- Holds an inductive sensor that reports the end of a grinder's cross-slide travel. One stands near each end, in the channel under the slide.
- Datum: the feed screw's axis. The channel's floor lies 28 mm below it.
- Target: the steel housing of the ball nut. Its flat side runs past 42 mm from the axis, and begins 3 mm above the floor.
- Sensor: M12 x 1, 44.5 mm long, 25 g, with one lock nut 17 mm across flats and 4 mm thick. It detects steel within 2 mm and should stand 1.5 mm off the housing.
- Standing room: a milled strip of the floor, from 55 to 84 mm from the axis. The floor beside it is mostly rough casting.
- Screws must be reachable from above with the sensor fitted.
- The bracket stands still and carries only sensor and lead. Way oil drips on it.
- 40 a year.

An angle of 3 mm sheet is enough, because it carries a 25 g sensor and nothing touches it. Mild steel is laser-cut, bent once and zinc plated against rust. Forty a year need no die.

The foot is 25 mm long and stands from 57 to 82 mm from the screw, so it stays on the milled strip with 2 mm to spare at each edge. The upright faces the nut housing at 15 mm. The sensor is screwed through it until 1.5 mm is left.

The sensor's hole is tapped M12 x 1 in the upright. The fitter sets the gap by turning the sensor, then locks it with its single nut.

The hole lies 23 mm above the floor, well within the housing's side. The two M5 screws stand 17 mm to either side of it. The nut's corners reach only 9.8 mm, so a key comes straight down past them. This makes the bracket 50 mm wide.

The model, in CadQuery:

```python
"""Limit bracket.

The origin lies on the channel's floor, 28 mm below the feed screw's axis and 57 mm to its side.
x points toward the nut housing, y along the screw and z up.
"""

import cadquery as cq

CLEARANCE = {3: 3.4, 4: 4.5, 5: 5.5, 6: 6.6, 8: 9, 10: 11, 12: 13.5}
SENSOR_THREAD = (12, 1)
SHEET = 3

LIMIT_SWITCH = (-3, 0, 23)
LIMIT_SCREWS = [(-16, -17), (-16, 17)]

# Sheet bent with an inside radius of its thickness
bracket = (
    cq.Workplane("XZ")
    .polyline([(-25, 0), (0, 0), (0, 36), (-SHEET, 36), (-SHEET, SHEET), (-25, SHEET)])
    .close()
    .extrude(25, both=True)
)
bracket = bracket.edges("|Y").edges(cq.selectors.NearestToPointSelector((0, 0, 0))).fillet(2 * SHEET)
bracket = bracket.edges("|Y").edges(cq.selectors.NearestToPointSelector((-SHEET, 0, SHEET))).fillet(SHEET)

switch_hole = cq.Workplane("YZ", origin=LIMIT_SWITCH).circle(SENSOR_THREAD[0] / 2).extrude(SHEET)
screw_holes = cq.Workplane("XY").pushPoints(LIMIT_SCREWS).circle(CLEARANCE[5] / 2).extrude(SHEET)

result = bracket.cut(switch_hole).cut(screw_holes)
```
